One electronics shelf for a rover's body, one a year. Datum: the body's centre, x forward, y left.

**Below:** four posts, 110 mm high, M4 threads at (±100, ±92). A 10 mm shaft rises through the centre.
**Above:** it must lift out through a 328 x 208 mm opening.
**Carries (M3 fixings, under 2 kg in all):**
- drive boards at (±124, 0), holes ±33, ±46
- power board at (22, -60), holes ±55, ±31
- computer at (-34, 56), holes (-42.9, ±40), (42.9, 36.2), (42.9, -37.5)
- converter at (52, 60), holes y ±30
- attitude sensor at (-62, -60), holes y ±18.5
- shaft steady at the centre, holes x ±19.5

**Cables:** 8 and 5 mm motor cables drop past it at x = ±116 and ±140, beyond y = ±62. Battery and switch leads pass through 36 x 16 mm grommets at (56, -4) and (-56, -12).

With less than 2 kg on four posts, stiffness is no problem, and thread length sets the thickness. A 3 mm plate gives an M3 screw six turns, so standoffs screw straight in without nuts below. I laser-cut it from 6061 and tap the small holes.

The outline is a cross. Its long arm, 326 x 116 mm, carries a drive board at each end. Its broad middle, 214 x 200 mm, carries the rest and reaches the posts. The four missing corners let the motor cables fall straight past the edge. The long arm clears the opening above by 1 mm at each end.

A 12 mm hole clears the 10 mm shaft, and the two slots take the grommets. Windows under the four boards remove metal that supports nothing.

CAD program (CadQuery, mm):

```python
"""Tray. x and y start at the body's centre, z at the ground: the underside lies at z = 355."""

import cadquery as cq

CLEAR = {2: 2.4, 2.5: 2.9, 3: 3.4, 4: 4.5, 5: 5.5, 6: 6.6}


def corners(x, y):
    return [(sx * x, sy * y) for sx in (1, -1) for sy in (1, -1)]


TRAY_TOP, TRAY_T, TRAY_X, TRAY_Y, TRAY_WAIST, TRAY_END = 358, 3, 163, 100, 107, 58  # lifts out through the top frame
TRAY_LOW = TRAY_TOP - TRAY_T
STEADY_SCREWS = [(s * 19.5, 0) for s in (1, -1)]
TRAY_POSTS = corners(100, 92)
DRIVE_BOARD_X = 124
DRIVE_BOARD_SCREWS = corners(33, 46)
POWER_BOARD_AT = (22, -60)
POWER_BOARD_SCREWS = corners(55, 31)
COMPUTER = (95.89, 90.17)
COMPUTER_AT = (-34, 56)
COMPUTER_SCREWS = [(v - COMPUTER[0] / 2, COMPUTER[1] / 2 - u) for u, v in ((5.08, 5.08), (85.09, 5.08), (8.89, 90.81), (82.55, 90.81))]  # PC/104 holes
CONVERTER_AT = (52, 60)
CONVERTER_SCREWS = [(0, s * 30) for s in (1, -1)]
GYRO_AT = (-62, -60)
GYRO_SCREWS = [(0, s * 18.5) for s in (1, -1)]
TRAY_SLOT, TRAY_SLOTS = (36, 16), [(56, -4), (-56, -12)]
TRAY_WINDOWS = [((DRIVE_BOARD_X - 18, 0), (26, 76)), ((18 - DRIVE_BOARD_X, 0), (26, 76)), (POWER_BOARD_AT, (96, 48)), (COMPUTER_AT, (70, 62))]


def shifted(points, at):
    return [(at[0] + p[0], at[1] + p[1]) for p in points]


STANDOFFS = [*shifted(DRIVE_BOARD_SCREWS, (DRIVE_BOARD_X, 0)), *shifted(DRIVE_BOARD_SCREWS, (-DRIVE_BOARD_X, 0)),
             *shifted(POWER_BOARD_SCREWS, POWER_BOARD_AT)]
COMPUTER_STANDOFFS = shifted(COMPUTER_SCREWS, COMPUTER_AT)
UNIT_SCREWS = shifted(CONVERTER_SCREWS, CONVERTER_AT) + shifted(GYRO_SCREWS, GYRO_AT)

base = cq.Workplane("XY", origin=(0, 0, TRAY_LOW))
tray = (
    base.rect(2 * TRAY_X, 2 * TRAY_END).extrude(TRAY_T)
    .union(base.rect(2 * TRAY_WAIST, 2 * TRAY_Y).extrude(TRAY_T))
    .edges("|Z").fillet(4)
)
tray = tray.cut(base.pushPoints(TRAY_SLOTS).slot2D(*TRAY_SLOT).extrude(TRAY_T))
for at, size in TRAY_WINDOWS:
    tray = tray.cut(base.center(*at).rect(*size).extrude(TRAY_T).edges("|Z").fillet(8))

tray = (
    tray.faces(">Z").workplane(origin=(0, 0, TRAY_TOP))
    .pushPoints(TRAY_POSTS).hole(CLEAR[4])
    .pushPoints([(0, 0)]).hole(12)
    .pushPoints(STANDOFFS + COMPUTER_STANDOFFS + UNIT_SCREWS + STEADY_SCREWS).hole(3)
)

result = tray
```
